One housing serves both drives of an arm therapy machine, elbow and forearm roll, 400 a year. From the output axis and the worm wheel's mid-plane: the lower output bearing (28 mm outside, 7 mm wide, with a 0.5 mm shim) starts 11 mm down and takes 1.9 kN; the worm's axis lies 26.25 mm to one side, its two 19 × 6 mm bearings start 15 mm either way along it and take 1.2 kN of thrust, and a parallel 22 mm gear motor, 9.75 mm to that side and 75 mm long from x = 40.5 mm, stands on a mount 34.92 mm wide that sets the spur gears' mesh. A lid carries the upper bearing; two slide potentiometers, a scale plate of 168 × 30 mm and a cable grip M8 need places in the walls, and a rail flange screws on underneath with four M3 at 95 ± 18 mm along and ± 6.5 mm across. On the floor under the 40.5 mm wheel lies an angle sensor, 32 mm across and 5 mm thick; its lug, 15.8 mm wide, points toward the motor and takes an M3 at 27.5 mm along and 3.5 mm across, on the side away from the worm.

What matters here is gear centres, so every seat that sets one, except the lid's, is cut in the same solid piece. I mill it from 6061 bar in five set-ups.

The 28 mm bearing seat and the 42 mm wheel room above it are bored in one set-up. The lid's pilot fits that room, which lines up the upper bearing. Both worm seats are bored through from one end in another set-up, and an M20 × 1 thread at the mouth takes a plug that sets the end play. The motor's mount drops into a track 35 mm wide and 1 mm deep, so its play is only 0.08 mm.

The body is 184 × 62 mm. Beside the motor the walls are 2.8 mm, or 2.3 mm behind the scale, where little load passes. The floor is 8.5 mm, because the rail flange's threads need the depth. A lip with a 15.5 mm bore closes round the 15 mm journal. The scale lies in a 0.5 mm recess over slots for the potentiometers' levers. Both drives get every hole, so one spare fits either.

The part in FreeCAD (millimetres):

```python
"""Drive housing."""

import math

import FreeCAD as App
import Part
from FreeCAD import Vector

PITCH = {2: 0.4, 2.5: 0.45, 3: 0.5, 4: 0.7, 5: 0.8, 6: 1, 8: 1.25}
CORE = {3: 2.5, 4: 3.3, 5: 4.2, 6: 5, 8: 6.8}
CLEAR = {2: 2.4, 2.5: 2.9, 3: 3.4, 4: 4.5, 5: 5.5, 6: 6.6, 8: 9}
SINK = 2.24  # ISO 10642 head, in diameters
LEAD_IN = 0.5
DRIVE_X0, DRIVE_X1, DRIVE_H, DRIVE_R = -28, 156, 40, 3
DRIVE_Y0, DRIVE_Y1, DRIVE_SPLIT, DRIVE_FLOOR = -39, 23, 16.5, -11.5
BAY_X0, BAY_X1, BAY_Y0, BAY_Y1, BAY_R = 24, 144, -36.2, 20.2, 6.5  # the motor's room
WHEEL_ROOM = 42
CHANNEL_W = 16
BEARING_6902, BEARING_726 = (15, 28, 7, 19.2), (6, 19, 6, 10.2)  # bore, outside, width, over the inner ring
BEARING_Z, WORM_BEARING_X = 11, 15  # inner faces
LIP_D = 15.5
SHIM_T = 0.5
END_PLAY = 0.04
SEAT_FLOOR = BEARING_Z + BEARING_6902[2] + SHIM_T + END_PLAY / 2
MODULE = 1.25
WHEEL_TEETH = 30
WORM_D = 15
WORM_Y = -(MODULE * WHEEL_TEETH + WORM_D) / 2
WORM_PASS = 14
WORM_MOUTH = 0.8
PLUG_THREAD = 20
PLUG_PITCH = 1
PLUG_THREAD_L = 4.5
GEAR_MODULE = 0.6
GEAR_TEETH = 30
PINION_TEETH = 25
OUTPUT_SEAT = 28.01
WORM_SEAT = 19.01
MOTOR_Y = WORM_Y + GEAR_MODULE * (GEAR_TEETH + PINION_TEETH) / 2
MOTOR_X = 40.5
MOUNT_TRACK = (31, 72)
MOUNT_TRACK_W = 35
MOUNT_FLOOR = DRIVE_FLOOR - 1
MOUNT_T = 8
MOUNT_WEB = 3
MOUNT_FOOT = 11.5
MOUNT_SCREW = 14.5
MOUNT_SCREWS = [(MOTOR_X - MOUNT_WEB + MOUNT_T / 2, MOTOR_Y + s * MOUNT_SCREW) for s in (-1, 1)]
SENSOR_SCREW = (27.5, 3.5)
COVER_SCREWS = [(x, y) for x in (-22, 19) for y in (17, -33)]
PAD_SCREWS = [(147.5, 13), (147.5, -29)]
SLEEVE_Y = (DRIVE_Y0 + DRIVE_Y1) / 2
SCALE_X0 = -23
SCALE_X1 = 145
SCALE_W = 30
SCALE_RECESS = 0.5
SCALE_PLAY = 0.2
POT_X = 84
POT_TRAVEL = 70
POT_HOLES = 82
SLIDER_Z = 3.5
SLIDER_NOSE = 3.5
POT_OFF = 3.1
POT_SHIFTS = [(s * SLIDER_NOSE, SLIDER_Z + s * POT_OFF) for s in (-1, 1)]  # the two potentiometers: distance along from POT_X, and height
POT_SLOT_L, POT_SLOT_W = POT_TRAVEL + 5, 2.2
RAIL_Z = 997
FLANGE_SCREWS = [(x, y) for x in (-18, 18) for y in (-6.5, 6.5)]
ROLL_Z = 1092
RAIL_DROP = ROLL_Z - RAIL_Z
ORIGIN, X, Z = Vector(0, 0, 0), Vector(1, 0, 0), Vector(0, 0, 1)


def tan(degrees):
    return math.tan(math.radians(degrees))


def turned(points):
    """A round piece from its half section, as diameter and height."""
    section = [Vector(d / 2, 0, z) for d, z in points]
    return Part.Face(Part.makePolygon(section + section[:1])).revolve(ORIGIN, Z, 360)


def slab(x0, x1, y0, y1, radius, z=0):
    r = radius
    return Part.Face(Part.Wire([
        Part.makeLine(Vector(x0 + r, y0, z), Vector(x1 - r, y0, z)),
        Part.makeCircle(r, Vector(x1 - r, y0 + r, z), Z, 270, 360),
        Part.makeLine(Vector(x1, y0 + r, z), Vector(x1, y1 - r, z)),
        Part.makeCircle(r, Vector(x1 - r, y1 - r, z), Z, 0, 90),
        Part.makeLine(Vector(x1 - r, y1, z), Vector(x0 + r, y1, z)),
        Part.makeCircle(r, Vector(x0 + r, y1 - r, z), Z, 90, 180),
        Part.makeLine(Vector(x0, y1 - r, z), Vector(x0, y0 + r, z)),
        Part.makeCircle(r, Vector(x0 + r, y0 + r, z), Z, 180, 270),
    ]))


def slot(x, y, length, width):
    r = width / 2
    x0, x1 = x - length / 2 + r, x + length / 2 - r
    return Part.Face(Part.Wire([
        Part.makeLine(Vector(x0, y - r, 0), Vector(x1, y - r, 0)),
        Part.makeCircle(r, Vector(x1, y, 0), Z, -90, 90),
        Part.makeLine(Vector(x1, y + r, 0), Vector(x0, y + r, 0)),
        Part.makeCircle(r, Vector(x0, y, 0), Z, 90, 270),
    ]))


def drilled_depth(d, thread):
    return thread + 1.6 * PITCH[d]


def thread_depth(d, engaged):
    return engaged + 1.6 * PITCH[d]


def tapped(d, thread):
    """The room of a blind tapped hole under z = 0."""
    deep = drilled_depth(d, thread)
    return turned([(0, 0), (d, 0), (d, -thread), (CORE[d], -thread), (CORE[d], -deep), (0, -deep - CORE[d] / 2 * tan(20))])


def sunk(d, depth):
    """The room of a countersunk clearance hole under z = 0."""
    cone = (SINK * d - CLEAR[d]) / 2
    return turned([(0, 0), (SINK * d, 0), (CLEAR[d], -cone), (CLEAR[d], -depth), (0, -depth)])


def drive_outline(z):
    return slab(DRIVE_X0, DRIVE_X1, DRIVE_Y0, DRIVE_Y1, DRIVE_R, z)


def bay_outline(z):
    return slab(BAY_X0, BAY_X1, BAY_Y0, BAY_Y1, BAY_R, z)


def scale_outline(play=0.0):
    return slab(SCALE_X0 - play, SCALE_X1 + play, -SCALE_W / 2 - play, SCALE_W / 2 + play, 3.3 + play)


def mount_track(z):
    return slab(*MOUNT_TRACK, MOTOR_Y - MOUNT_TRACK_W / 2, MOTOR_Y + MOUNT_TRACK_W / 2, BAY_R, z)


def bearing_seat(side):
    """The room for an output bearing and its shim, with a close lip."""
    seat = OUTPUT_SEAT
    return turned([(d, side * z) for d, z in [(0, -DRIVE_FLOOR), (seat + 1, -DRIVE_FLOOR), (seat, LEAD_IN - DRIVE_FLOOR), (seat, SEAT_FLOOR), (LIP_D, SEAT_FLOOR), (LIP_D, DRIVE_H), (0, DRIVE_H)]])


FRONT = App.Placement(Vector(0, DRIVE_Y0, 0), App.Rotation(X, 90)).toMatrix()
POTS = [(POT_X + x, z) for x, z in POT_SHIFTS]
POT_SCREWS = [(x + s * POT_HOLES / 2, z) for x, z in POTS for s in (-1, 1)]
COVER_THREAD = thread_depth(3, 8 - DRIVE_H / 2 + DRIVE_SPLIT)
FLOOR_THREAD = thread_depth(3, 5)
MOUNT_THREAD = thread_depth(3, 16 - MOUNT_FOOT)
PLUG_TAP = PLUG_THREAD_L + 1.6 * PLUG_PITCH


def make_drive_housing():
    housing = drive_outline(-DRIVE_H / 2).extrude(Vector(0, 0, DRIVE_H / 2 + DRIVE_SPLIT))
    bottom = [e for e in housing.Edges if abs(e.CenterOfMass.z + DRIVE_H / 2) < 0.01]
    housing = housing.makeFillet(DRIVE_R - 1, bottom)

    room = bay_outline(DRIVE_FLOOR).extrude(Vector(0, 0, DRIVE_H))
    wheel = Part.makeCylinder(WHEEL_ROOM / 2, DRIVE_H, Vector(0, 0, DRIVE_FLOOR))
    channel = Part.makeBox(BAY_X0 + 1, CHANNEL_W, DRIVE_H, Vector(0, -CHANNEL_W / 2, DRIVE_FLOOR))
    housing = housing.cut(room.multiFuse([wheel, channel]).removeSplitter())

    cuts = [mount_track(MOUNT_FLOOR).extrude(Vector(0, 0, DRIVE_FLOOR - MOUNT_FLOOR)), bearing_seat(-1)]

    worm = Vector(DRIVE_X0, WORM_Y, 0)
    cuts += [
        Part.makeCone(WORM_SEAT / 2 + WORM_MOUTH, WORM_SEAT / 2, WORM_MOUTH, worm, X),  # lead-in for the bearings
        Part.makeCylinder(PLUG_THREAD / 2, PLUG_TAP, worm, X),
        Part.makeCylinder(WORM_SEAT / 2, WORM_BEARING_X + BEARING_726[2] - DRIVE_X0, worm, X),
        Part.makeCylinder(WORM_PASS / 2, BAY_X0 + BAY_R - DRIVE_X0, worm, X),
        Part.makeCylinder(4, DRIVE_X1 - BAY_X1, Vector(BAY_X1, SLEEVE_Y, 0), X),  # M8 for the cable sleeve
    ]

    cuts.append(scale_outline(SCALE_PLAY).extrude(Vector(0, 0, -SCALE_RECESS)).transformed(FRONT))
    for x, z in POTS:
        cuts.append(slot(x, z, POT_SLOT_L, POT_SLOT_W).extrude(Vector(0, 0, DRIVE_Y0 - BAY_Y0)).transformed(FRONT))
    for x, z in POT_SCREWS:
        cuts.append(sunk(2, 4).rotated(ORIGIN, X, 90).translated(Vector(x, DRIVE_Y0 + SCALE_RECESS, z)))

    for x, y in COVER_SCREWS + PAD_SCREWS:
        cuts.append(tapped(3, COVER_THREAD).translated(Vector(x, y, DRIVE_SPLIT)))
    for x, y in MOUNT_SCREWS:
        cuts.append(tapped(3, MOUNT_THREAD).translated(Vector(x, y, MOUNT_FLOOR)))
    cuts.append(tapped(3, FLOOR_THREAD).translated(Vector(*SENSOR_SCREW, DRIVE_FLOOR)))
    for x, y in FLANGE_SCREWS:
        cuts.append(tapped(3, FLOOR_THREAD).rotated(ORIGIN, X, 180).translated(Vector(RAIL_DROP + x, y, -DRIVE_H / 2)))

    for tool in cuts:
        housing = housing.cut(tool)
    return housing.removeSplitter()


result = make_drive_housing()
Part.show(result)
```
